A V-shaped drip trough runs level along a machine bed and empties at its inner end. Its outer end needs a closure that also keeps the trough from sliding.

- Datum: the bottom of the V, seen from the end; dimensions are across, then up.
- The trough, of 1.9 mm stainless sheet, rises to (-140, 155) and (458, 150).
- It ends flush with the outer face of a steel end plate, which carries its weight.
- That plate has M6 threads at (-140, 100), (-4, -50) and (280, 35).
- Water with garnet may stand 15 mm deep and must not run out here.
- The closure must not cover the space more than 40 mm above the trough's sides.

Yearly need: 30.

Trough end and end plate are flush, so one flat piece can close the first and be screwed to the second. It carries no weight and can be thin: 3.04 mm stainless 304, which joins the trough by welding and resists the wet grit. Laser cutting gives outline and holes in one step, and powder coating follows the welding.

The outline is a band that follows the V. Its upper edge stands about 20 mm above the trough's floor, which dams the 15 mm of water and leaves the space above open. Its lower edge drops to 95 mm under the bottom of the V, to take in the three screws. Their holes are 6.6 mm for M6, and each has at least 20 mm from its centre to the lower edge.

CAD program (FreeCAD, mm):

```python
"""Trough flange. x runs across and y up; the bottom of the trough's V, the brief's datum, is at (120, 275)."""

import FreeCAD as App
import Part
from FreeCAD import Vector

T3 = 3.04
CLEAR = {3: 3.4, 4: 4.5, 5: 5.5, 6: 6.6, 8: 9, 10: 11, 12: 13.5, 16: 17.5}  # ISO 273 medium
TROUGH_FLANGE = [(-75, 410), (114, 180), (570, 335), (582, 450), (122, 298), (-15, 450)]
TROUGH_FLANGE_HOLES = [(-20, 375), (116, 225), (400, 310)]
UP = Vector(0, 0, 1)


def level(spots, z):
    return [Vector(x, y, z) for x, y in spots]


def holes(points, way, d, depth):
    """Holes into the face that looks along way."""
    return [Part.makeCylinder(d / 2, depth, p, way * -1) for p in points]


def outline(corners):
    points = level(corners, 0)
    return Part.Face(Part.makePolygon(points + points[:1]))


corners = TROUGH_FLANGE
t = T3
spots = TROUGH_FLANGE_HOLES
d = CLEAR[6]

part = outline(corners).extrude(UP * t)
part = part.cut(holes(level(spots, t), UP, d, t))

result = part
Part.show(result)
```
